- Rear wall of the cable compartment in an 11 kV panel. If an arc strikes, its gas must leave here, away from the operator.
- Datum: lower outer corner of the inner face; u along the wall, v up, w into the compartment.
- Other panel sheets join it at u 0 and u 547; at u 537 a divider joins the inner face and a baffle the outer. The lid lies at v 1,850.
- A relief flap, u 47 to 377 and v 950 to 1,750, is in a partition 27 mm behind. It is estimated to give at 1 kPa.
- Cross beams 80 high end on the inner face: u 417 to 462 at v 850 and 1,500; u 492 to 537 at v 1,175; u 309 to 354 at v 350.
- Floor bolt M8 at u 100, w 25. Lid screws M6 at u 107 and 407, w 25.
- Indoors, some condensation. 150 a year.

The gas needs a straight way to the flap, so the sheet has an open window of the flap's own size, 330 × 800 mm. A smaller one would throttle the flow and raise the pressure on the operator's side. The window sits toward the outer end: 47 mm of sheet remains there, and on the other side it stops 40 mm before the nearest cross beam, which keeps solid metal for the beam's weld.

The part is 3 mm DC01, laser-cut and folded to a C. Bare, it would rust in the condensation, so it is painted once the panel is welded. Flanges 45 mm deep at top and bottom point into the compartment. They stiffen the ends of the sheet and take the fixings: a 10 mm hole for the floor bolt, which leaves it some play, and two M6 threads for the lid. In 3 mm sheet an M6 thread has three turns, so the lid needs no nuts.

How the gas really flows through window and flap has to be shown by an arc test.

CAD program (CadQuery, mm):

```python
"""Cable bay back.

x is w, z is v, and y = 0 lies midway along the wall, at u 273.5.
CABLE_BAY, RELIEF_AT and LID_ROWS are places in the whole substation: y there is u - 1417, and z is v + 250 (SKID_H).
"""

import cadquery as cq

SKID_H = 250
PANEL_T, MV_H_PANEL, PANEL_FLANGE, PANEL_ANCHOR = 3, 1850, 45, (25, 100)
CABLE_BAY = (-1417, -870)
RELIEF = (330, 800)
RELIEF_AT = (-1205, 1600)
LID_ROWS = range(-1310, 200, 300)
ANCHOR_HOLE = 10


def span(limits):
    return limits[1] - limits[0]


def middle(limits):
    return (limits[0] + limits[1]) / 2


def panel_sheet(bay):
    """Upright sheet with its inner face on x = 0 and flanges at floor and lid."""
    inside = (
        cq.Workplane("XY", origin=(0, 0, PANEL_T))
        .box(PANEL_FLANGE, span(bay), MV_H_PANEL - 2 * PANEL_T, centered=(False, True, False))
        .edges("|Y and <X")
        .fillet(PANEL_T)
    )
    sheet = (
        cq.Workplane("XY", origin=(-PANEL_T, 0, 0))
        .box(PANEL_FLANGE + PANEL_T, span(bay), MV_H_PANEL, centered=(False, True, False))
        .edges("|Y and <X")
        .fillet(2 * PANEL_T)
        .cut(inside)
    )
    anchor_hole = (
        cq.Workplane("XY")
        .center(PANEL_ANCHOR[0], bay[0] + PANEL_ANCHOR[1] - middle(bay))
        .circle(ANCHOR_HOLE / 2)
        .extrude(PANEL_T)
    )
    lid_holes = (
        cq.Workplane("XY", origin=(0, 0, MV_H_PANEL))
        .pushPoints([(PANEL_ANCHOR[0], y - middle(bay)) for y in LID_ROWS if bay[0] < y < bay[1]])
        .circle(6 / 2)
        .extrude(-PANEL_T)
    )
    return sheet.cut(anchor_hole).cut(lid_holes)


def relief_window(bay):
    """Faces its flap in the partition."""
    y, z = RELIEF_AT
    return cq.Workplane("XY", origin=(0, y - middle(bay), z - SKID_H)).box(3 * PANEL_T, *RELIEF)


def make_cable_bay_back():
    return panel_sheet(CABLE_BAY).cut(relief_window(CABLE_BAY))


result = make_cable_bay_back()
```
